In a toy gearbox a coil spring pushes a turning nylon pinion endways, together with the shaft that it is pressed on. The spring itself should not turn or rub on the pinion. This part goes between them.

- Shaft: 2 mm steel, turning at about 260 rpm and sliding 4.4 mm in all.
- Spring: 3 mm outside, 0.3 mm wire, pushing with 1.0 to 2.2 N.
- Pinion's end face: solid from 2.5 to 4.1 mm diameter, with teeth outside that.
- A wheel's tooth tips pass 2.17 mm from the shaft's axis, and this part slides past them.
- At the spring's end of the travel, the round eye of a moving rod passes 2.1 mm from the shaft's axis, beside this part.
- There is 10 mm along the shaft for this part and the spring, which works at 9 mm in mid-travel.
- Light grease; 200,000 a year.

The outside diameter has two limits. It must cover the 3 mm spring, and it must stay under 4.2 mm to pass the rod's eye and the wheel's teeth. I choose 3.5 mm, which clears the eye by 0.35 mm and the teeth by 0.4 mm, and stays on the solid part of the pinion's face, inside the tooth roots.

The bore is 2.15 mm, so it turns freely on the 2 mm shaft. The thickness is the 1 mm that the spring leaves.

Acetal slides well on nylon and steel with little grease. The load is small: 2.2 N on the ring between 2.5 and 3.5 mm is about 0.5 MPa. It is moulded with the gate on the rim, so that no gate mark stands on either rubbing face.

CAD program (CadQuery, mm):

```python
"""Thrust washer."""

import cadquery as cq

RIB_DRAFT = 0.6
BEARING = 2.15
THRUST_D, THRUST_T = 3.5, 1  # washer and spring pass the wheel's teeth and the rod's eye

# keeps the shift spring's end off the turning pinion
washer = (
    cq.Workplane("XY")
    .circle(THRUST_D / 2)
    .extrude(THRUST_T, taper=RIB_DRAFT)
    .faces(">Z")
    .workplane(origin=(0, 0, THRUST_T))
    .hole(BEARING)
)

result = washer
```
